Please design the hub of the free side wheel on our pool-floor robot. All depths run inward from the wheel's outer face.

- Axle: 6 mm stainless pin, with a 9.5 mm collar whose face is at 21.5 mm and a retaining clip, 11 mm across, at 6.7 mm.
- Tray: the axle's boss, about 12 mm across, starts at 23 mm.
- Tyre: soft TPE, 85 mm across and 32 mm wide, moulded over your part. It must not creep off.
- Cap: 30.9 mm across, flush with the face. Four feet stand at 7 mm. Between them four hooks, 4.8 mm wide and 90° apart, grip outward below 9.5 mm, out to 16.3 mm radius.

The wheel carries 40 N, turns at up to 60 rpm and runs wet, without grease, in pool water. Quantity: 60,000 a year.

This is a wide drum with a short bearing, moulded in ABS, with the drum open at the back so that it pulls straight off its core. The bore is 6.3 mm at the clip and widens with its draft to 6.6 mm near the collar, which leaves 0.3 to 0.6 mm of play for a wet plain bearing. Its tube runs from 7 to 21.2 mm, between clip and collar.

The drum is 70 mm across and reaches to 31 mm, so it backs nearly the whole tyre and surrounds the tray's boss. Its wall is 2 to 2.7 mm thick, and eight thin ribs tie it to the tube.

A ring of 37 mm radius stands off the drum at the outer face on eight webs. TPE flows behind it and sets there, so the tyre is locked by shape and does not depend on adhesion alone.

The cap's well is 7 mm deep with a 2.5 mm floor. Four slots let the hooks through to grip under it, and the floor between them carries the feet.

The part in build123d (millimetres):

```python
"""Wheel hub."""

from math import radians, tan
from build123d import *

DRAFT = 1
RIB_DRAFT = 0.6
WHEEL_WIDTH = 32
HUB_FACE_R, HUB_DRUM_R, HUB_RING_R = 32.3, 35, 37
HUB_RIBS = 8
CAP_R, CAP_WELL = 15.7, 7
CAP_HOOKS = 4
CAP_FLOOR = 2.5
CAP_SLOT_SPAN = 24
AXLE_D = 6
AXLE_SEAT = 23
AXLE_COLLAR = 1.5


def lean(height, angle=DRAFT):
    """What a face of that height loses to its draft."""
    return abs(height) * tan(radians(angle))


def outline(corners, plane=Plane.XZ):
    """A closed sketch through corners; a third number rounds that corner."""
    points = [c[:2] for c in corners]
    if sum(a[0] * b[1] - b[0] * a[1] for a, b in zip(points, points[1:] + points[:1])) < 0:
        points.reverse()
    with BuildSketch(plane) as sketch:
        Polygon(*points, align=None)
        for corner in corners:
            if len(corner) == 3:
                fillet(sketch.vertices().sort_by_distance(corner[:2])[0], corner[2])
    return sketch.sketch


def turned(corners, span=360):
    """A section (radius, height) revolved about z; a part of a turn lies evenly about +x."""
    with BuildPart() as solid:
        revolve(outline(corners, Plane.XZ.rotated((0, 0, -span / 2 if span < 360 else 0))), Axis.Z, span)
    return solid.part


def post(diameter, root, tip, angle=RIB_DRAFT):
    """A drafted boss or core pin along z, with that diameter at its tip."""
    return turned([(0, root), (diameter / 2 + lean(tip - root, angle), root), (diameter / 2, tip), (0, tip)])


def rib(x0, x1, y0, y1, root, tip, angle=RIB_DRAFT):
    """A drafted block along z, with those sizes at its tip."""
    with BuildPart() as solid:
        for height, more in ((root, lean(tip - root, angle)), (tip, 0)):
            with BuildSketch(Plane.XY.offset(height)):
                with Locations(((x0 + x1) / 2, (y0 + y1) / 2)):
                    Rectangle(abs(x1 - x0) + 2 * more, abs(y1 - y0) + 2 * more)
        loft(ruled=True)
    return solid.part


def block(x0, x1, y0, y1, z0, z1):
    with BuildPart() as solid:
        with Locations(((x0 + x1) / 2, (y0 + y1) / 2, (z0 + z1) / 2)):
            Box(abs(x1 - x0), abs(y1 - y0), abs(z1 - z0))
    return solid.part


def around(angles, *shapes):
    return [Rot(Z=angle) * shape for angle in angles for shape in shapes]


def even(count, first=0):
    return [first + 360 * k / count for k in range(count)]


def cut(shapes):
    add(shapes, mode=Mode.SUBTRACT)


HUB_PARTING = -1.6
HUB_BACK = -WHEEL_WIDTH + 1

bore = AXLE_D / 2 + 0.15
back = -AXLE_SEAT + AXLE_COLLAR + 0.3
with BuildPart() as hub:
    add(turned([(bore, -CAP_WELL), (CAP_R, -CAP_WELL), (CAP_R + 0.09, 0, 0.3), (HUB_FACE_R, 0), (HUB_FACE_R + 0.1, -3), (HUB_DRUM_R, -3), (HUB_DRUM_R - 0.45, HUB_BACK), (HUB_DRUM_R - 2.4, HUB_BACK),
                (HUB_DRUM_R - 2.75, -5.5), (HUB_FACE_R - 2.3, -5.4), (HUB_FACE_R - 2.4, -2.5), (CAP_R + 2.5, -2.5), (CAP_R + 2.35, -CAP_WELL - CAP_FLOOR), (bore + 2.7, -CAP_WELL - CAP_FLOOR), (bore + 2.5, back), (bore + 0.55, back), (bore + 0.15, back + 0.4)]))
    ribs = around(even(HUB_RIBS, 180 / HUB_RIBS), rib(bore + 1.5, HUB_DRUM_R - 1.5, -0.7, 0.7, -1.5, back + 2))
    add([r - post(2 * CAP_R + 2, 1, -CAP_WELL - 1) - turned([(HUB_FACE_R - 1, 1), (40, 1), (40, -4), (HUB_FACE_R - 1, -4)]) for r in ribs])
    cut(around(even(CAP_HOOKS), turned([(CAP_R - 2.5, -CAP_WELL + 1), (CAP_R, -CAP_WELL + 1), (CAP_R, -CAP_WELL - CAP_FLOOR - 1), (CAP_R - 2.5, -CAP_WELL - CAP_FLOOR - 1)], CAP_SLOT_SPAN)))
    # the ring that locks the tyre on, and its webs
    add(turned([(HUB_DRUM_R + 0.3, HUB_PARTING), (HUB_RING_R, HUB_PARTING), (HUB_RING_R - 0.03, 0), (HUB_DRUM_R + 0.33, 0)]))
    add(around(even(HUB_RIBS), block(HUB_DRUM_R - 1.2, HUB_RING_R - 0.3, -1.2, 1.2, -4.2, HUB_PARTING + 0.6)))

result = hub.part
```
